A bomb-disposal robot has a camera with two lamps at its nose and another set at its tail. This part closes the front of each camera housing. Sizes are from the centre of the housing's face, x along its long side.

- The face is flat, 84 × 36 mm with full-round ends.
- A glass window, 24 mm across and 2 mm thick, lies behind the centre. Lamp modules 18 mm across lie at x = ±27. All three are bonded to the back of this part, which must keep them from being pushed out.
- The housing has holes 8 mm deep at (±15, ±13) for 2.9 × 9.5 tapping screws with 5.5 mm heads.
- The camera is wide-angle: shade it as little as possible.
- Rain, grit and knocks against walls.
- 80 a year.

The face must take knocks and grit, and 80 a year don't pay for a mould. I mill it from 3 mm 6061 and anodise it.

The outline repeats the housing's, 84 × 36, with a 1 mm chamfer on the front edge. The openings are 21 mm for the window and 15 mm for the lamps. Each leaves a ledge 1.5 mm wide in front of the glass or lamp, which also gives the adhesive its face. The outer half of each opening flares at 45°, to 24 and 18 mm, so the ledge shades less of the wide view. Between the flares 6 mm of metal remain.

The four screw holes are 3.4 mm. At 3 mm thick, the plate leaves 6.5 mm of each screw in the housing, within its 8 mm hole. The back is flat, with no groove for a seal, so the plate is bedded in sealant on the housing's face to keep the rain out.

CAD program (CadQuery, mm):

```python
"""Camera bezel."""

import cadquery as cq

LAMP_X = 27
BEZEL_SCREWS = (15, 13)
CLEAR = {2: 2.4, 2.5: 2.9, 3: 3.4, 4: 4.5, 5: 5.5, 6: 6.6}

bezel = (
    cq.Workplane("XY")
    .slot2D(84, 36)
    .extrude(3)
    .faces(">Z")
    .edges()
    .chamfer(1)
    .faces(">Z")
    .workplane(origin=(0, 0, 3))
    .cskHole(21, 21 + 2 * 1.5, 90)
    .pushPoints([(s * LAMP_X, 0) for s in (-1, 1)])
    .cskHole(15, 15 + 2 * 1.5, 90)
    .rarray(2 * BEZEL_SCREWS[0], 2 * BEZEL_SCREWS[1], 2, 2)
    .hole(CLEAR[3])
)

result = bezel
```
